- Users take this cover off by hand to change a robot's pipetting head. Limit: 30 N, no tools.
- Datum: x from the centreline, y rearward from the column's front face, z from the bench.
- Flush neighbours: side shells (x = ±93, front edges at y = -46) and a light bar above (y = -126, underside at z = 560).
- Behind it, two frame cheeks end at y = -100, x = ±74 to ±82. Each has a lug, z = 362.3 to 370.3, standing 6 mm forward.
- The head hangs out below z = 320, between the cheeks. Its label plate, x = ±25, z = 336 to 361, has its front at y = -122 and must be readable.
- Drives may run only with the cover on: a 2 mm switch plunger at x = 70.8, z = 530.5 must be pressed back from y = -98.9 to -98.1.
- Shells leave finger room behind the cover's side edges, z = 382 to 556.
- Wiped with 70% ethanol. 400 a year.

A cover that comes off often should be light and have nothing to undo. I mould it in PC-ABS V0 with 3 mm walls and hold it with magnets.

- **Holding:** four bosses carry 6 x 3 mm magnets, which meet magnets in the cheeks. I estimate 22 N to pull it off, to be tested. The lugs lie just under the lower two bosses and catch the cover if the magnets slip.
- **Interlock:** a pin moulded inside ends at y = -98.1 and presses the plunger its 0.8 mm. Without the cover the switch opens.
- **Grip:** each side edge has a notch 4 mm deep and about 121 mm high for the fingertips, from z = 431 to 552 and open to the rear. It lies within the shells' finger room. With straight side edges there is only the 0.5 mm gap to the shells, which lets no fingertip in, so the cover couldn't be pulled off by hand as the brief asks.
- **Window:** 42 x 17 mm, inside the outline of the label plate.
- **Mould:** the cover is open behind and above, and the floor's cut-out widens rearward, so it all draws in one direction. The magnet bosses are cored to avoid thick spots. The gate is on a hidden rear edge.
- **Gaps:** 0.5 mm to the shells. The gap to the light bar is 0.5 mm at the back and widens with the draft to 1.2 mm at the front.

The model, in CadQuery:

```python
"""Front cover."""

import cadquery as cq

FRONT = (0, -1, 0)
SIDES = (-1, 1)
HALF = 93
CORNER_R = 20
WALL, DRAFT = 3, 0.5
FACE_Y, SEAM_Y, CHIN_Z = -126, -46, 320  # front cover
GLOW_Z = 561
WINDOW_Z, COVER_GAP, MAGNET_Z = 350, 0.5, (375, 537)
CHEEK_X, CHEEK_T, CHEEK_Y = 74, 8, (-100, 146)
FRAME_X = CHEEK_X + CHEEK_T

INTERLOCK = (CHEEK_X, -90, 528)  # the motors' supply runs through it
BUTTON_X = -2.5
BUTTON_Y = 8.1
CHEEK_MID = CHEEK_X + CHEEK_T / 2
MAGNETS = [(s * CHEEK_MID, CHEEK_Y[0], z) for s in SIDES for z in MAGNET_Z]


def cone(d_low, d_high, length, places):
    """Cones that run from their places towards the front."""
    cones = [
        cq.Solid.makeCone(d_low / 2, d_high / 2, length, cq.Vector(*p), cq.Vector(*FRONT))
        for p in places
    ]
    return cq.Workplane(obj=cq.Compound.makeCompound(cones))


def cover_body(inset):
    low, high = CHIN_Z + inset, GLOW_Z - 1 - COVER_GAP + inset
    return (
        cq.Workplane("XZ", origin=(0, SEAM_Y - COVER_GAP, 0))
        .moveTo(0, (low + high) / 2)
        .rect(2 * (HALF - inset), high - low)
        .extrude(SEAM_Y - COVER_GAP - FACE_Y - inset, taper=DRAFT)
        .faces("<Y")
        .edges("|Z")
        .fillet(CORNER_R - inset)
    )


cover = cover_body(0).cut(cover_body(WALL))

# for the magnets
magnet_seats = (
    cq.Workplane("XZ", origin=(0, CHEEK_Y[0], 0))
    .pushPoints([(x, z) for x, _, z in MAGNETS])
    .circle(6.1 / 2)
    .extrude(3)
)
bosses = cone(8.8, 9.3, 26, MAGNETS).cut(cone(5.4, 5, 21.5, MAGNETS)).cut(magnet_seats)

# presses the interlock
button = (INTERLOCK[0] - 3.2, INTERLOCK[1] - BUTTON_Y, INTERLOCK[2] - BUTTON_X)
bosses = bosses.union(cone(3, 3.6, 27, [button]))

cover = cover.union(bosses.intersect(cover_body(WALL / 2)))

# the head stands through here
head_opening = (
    cq.Workplane("XY", origin=(0, 0, CHIN_Z - 1))
    .polyline([
        (FRAME_X + 0.5, CHEEK_Y[0] - 1),
        (FRAME_X + 2.5, 0),
        (-FRAME_X - 2.5, 0),
        (-FRAME_X - 0.5, CHEEK_Y[0] - 1),
    ])
    .close()
    .extrude(6)
)

window = (
    cq.Workplane("XZ", origin=(0, FACE_Y, 0))
    .moveTo(0, WINDOW_Z)
    .rect(42, 17)
    .extrude(-WALL)
    .edges("|Y")
    .fillet(4)
)

# finger notches in the side edges, which widen rearward for the mould
finger_notches = (
    cq.Workplane("YZ", origin=(-HALF - 1, 0, 0))
    .polyline([
        (SEAM_Y - COVER_GAP - 4, 431),
        (SEAM_Y + 1, 430.5),
        (SEAM_Y + 1, 552.5),
        (SEAM_Y - COVER_GAP - 4, 552),
    ])
    .close()
    .extrude(2 * (HALF + 1))
    .faces("<Y")
    .edges("|X")
    .fillet(2)
)

result = cover.cut(head_opening).cut(window).cut(finger_notches)
```
